This gear turns the wheel axle of a small toy robot. Depths are from the inner face of the gear case's lid.

- Case floor: 7.6 mm deep.
- Axle: 2 mm steel, knurled where this gear sits, running in both case walls.
- Driving pinion: 9 teeth, module 0.4, 20°, profile shift +0.3, tips 4.64 mm across, on a shaft 8.4 mm away; teeth from 4.7 to 7.45 mm deep.
- On the pinion's shaft, and turning with it, is a wheel 12.3 mm across, from 3.2 to 4.7 mm deep.
- That pair floats 0.15 mm each way.
- Reduction: 3.67 to 1.
- Torque: up to 20 mN m with the motor stalled; about 340 rpm in play.
- Greased and closed for life. 800,000 a year.

A reduction of 3.67 from 9 teeth gives 33. The pinion is shifted by +0.3, so this gear takes -0.3 and the 8.4 mm centre distance stays standard. Tips and roots then clear by 0.1 mm.

The teeth are 1.8 mm wide, from 5.3 to 7.1 mm deep. They stay fully in mesh wherever the gears float, and at least 0.3 mm from the neighbouring wheel. At 20 mN m a tooth carries 3.0 N, or 6 × 3.0 × 0.98 / (1.8 × 0.63²) = 25 MPa at its root. PA6 takes that, and runs quietly in grease.

A long hub toward the lid and a short one toward the floor locate the gear with 0.15 mm of play at each end. The hub is only 3.8 mm across at its end, because the neighbouring wheel passes within 0.3 mm of it. The 1.94 mm bore is pressed onto the knurl.

It is injection moulded, with all teeth in one mould half and fed all round through the short hub, so that the gear shrinks evenly and stays round.

The part in CadQuery (millimetres):

```python
"""Output gear."""

import math
import cadquery as cq

CORE_DRAFT = 0.6
LEAD_IN = 0.3
MODULE, SHIFT, BACKLASH = 0.4, 0.3, 0.04
WHEEL_ADDENDUM, TOOTH_DEPTH = 1.2, 2.45  # in modules; long teeth stay in mesh when play lets the two shafts move apart
OUTPUT = 33
AXLE_D = 2
CASE_DEEP = 7.6
END_PLAY = 0.15
HUB_D = 3.8
OUTPUT_X = (-5.3, -7.1)


def spur(workplane, teeth, shift, addendum=1.0):
    """Involute teeth of 20 degrees, the first on +x."""
    pitch, pressure = MODULE * teeth / 2, math.radians(20)
    base, tip = pitch * math.cos(pressure), pitch + MODULE * (addendum + shift)
    root = tip - MODULE * TOOTH_DEPTH
    thick = MODULE * (math.pi / 2 + 2 * shift * math.tan(pressure)) - BACKLASH

    def flank(r, middle, way):
        lean = math.acos(min(base / r, 1))
        turn = middle + way * (thick / (2 * pitch) + math.tan(pressure) - pressure - math.tan(lean) + lean)
        return r * math.cos(turn), r * math.sin(turn)

    half = (base + tip) / 2
    outline = workplane.moveTo(*flank(root, 0, -1))
    for k in range(teeth):
        middle = 2 * math.pi * k / teeth
        outline = (
            outline.lineTo(*flank(base, middle, -1))
            .threePointArc(flank(half, middle, -1), flank(tip, middle, -1))
            .lineTo(*flank(tip, middle, 1))
            .threePointArc(flank(half, middle, 1), flank(base, middle, 1))
            .lineTo(*flank(root, middle, 1))
        )
        if k < teeth - 1:
            outline = outline.lineTo(*flank(root, middle + 2 * math.pi / teeth, -1))
    return outline.close()


wheel = spur(
    cq.Workplane("XY", origin=(0, 0, OUTPUT_X[1])), OUTPUT, -SHIFT, WHEEL_ADDENDUM
).extrude(OUTPUT_X[0] - OUTPUT_X[1])

top, bottom = -END_PLAY, END_PLAY - CASE_DEEP
hub_r = HUB_D / 2
grown_r = hub_r + (top - OUTPUT_X[0]) * math.tan(math.radians(CORE_DRAFT))
hub = (
    cq.Workplane("XZ")
    .polyline([
        (0, top),
        (hub_r, top),
        (grown_r, OUTPUT_X[0]),
        (hub_r, OUTPUT_X[0]),
        (hub_r, bottom),
        (0, bottom),
    ])
    .close()
    .revolve(360, (0, 0, 0), (0, 1, 0))
)

# Axle hole with a lead-in
bore_d = AXLE_D - 0.06
result = (
    wheel.union(hub)
    .faces(">Z")
    .workplane(origin=(0, 0, top))
    .cskHole(bore_d, bore_d + 2 * LEAD_IN, 90)
)
```
